A 200 mm wafer cassette to SEMI E1 is set down on end, again and again, and this bar catches the H-bar on its end face to fix its position. The standard's H-bar takes a locator 12.5 mm wide and 6 mm high. The bar lies flat across an aluminium pad 92 mm wide, which has two M4 threads 74.5 mm apart on the bar's centre line. Nothing may stand above the bar's top, as the cassette's end lies close over it. It must survive plastic rubbing on its edges, vacuum to 0.01 mbar and wiping with alcohol. Make 150 a year.

Width and height come from the standard, so what is left is how the bar wears, leads in and is held. I choose 303 stainless: thousands of cassettes slide down its edges, and bare aluminium would mark and shed. It is milled from flat bar.

The length is 88 mm, 2 mm short of the pad's edge at each end, which gives the H-bar a long face to square up on. Round ends and a 0.8 mm chamfer along the top edge guide a cassette that arrives slightly off.

The screws must sink fully. Countersinks of 9 mm take M4 heads and still leave almost 1 mm of flat to the chamfer on each side. At the given 74.5 mm, the holes lie almost at the centres of the round ends.

The model, in FreeCAD:

```python
"""Locator bar."""

import FreeCAD as App
import Part
from FreeCAD import Vector

Z = Vector(0, 0, 1)
SIDES = (-1, 1)
CLEAR = {3: 3.4, 4: 4.5, 5: 5.5, 6: 6.6}
LOCATOR_L = 88
LOCATOR_W = 12.5
LOCATOR_T = 6
LOCATOR_X = 37.25
LOCATOR_EDGE = 0.8
LOCATOR_SINK = 9


def holes(mouths, way, d, depth, sink=0):
    """Holes that run from their mouths along way, countersunk to the diameter sink."""
    tools = []
    for mouth in mouths:
        tools.append(Part.makeCylinder(d / 2, depth, mouth, way))
        if sink:
            tools.append(Part.makeCone(sink / 2, d / 2, (sink - d) / 2, mouth, way))
    return tools


r = LOCATOR_W / 2
x = LOCATOR_L / 2 - r
outline = Part.Wire([
    Part.LineSegment(Vector(-x, -r, 0), Vector(x, -r, 0)).toShape(),
    Part.Arc(Vector(x, -r, 0), Vector(x + r, 0, 0), Vector(x, r, 0)).toShape(),
    Part.LineSegment(Vector(x, r, 0), Vector(-x, r, 0)).toShape(),
    Part.Arc(Vector(-x, r, 0), Vector(-x - r, 0, 0), Vector(-x, -r, 0)).toShape(),
])
bar = Part.Face(outline).extrude(Z * LOCATOR_T)
top_edges = [e for e in bar.Edges if e.CenterOfMass.z > LOCATOR_T - 0.01]
bar = bar.makeChamfer(LOCATOR_EDGE, top_edges)
mouths = [Vector(s * LOCATOR_X, 0, LOCATOR_T) for s in SIDES]
for tool in holes(mouths, -Z, CLEAR[4], LOCATOR_T, LOCATOR_SINK):
    bar = bar.cut(tool)

result = bar.removeSplitter()
Part.show(result)
```
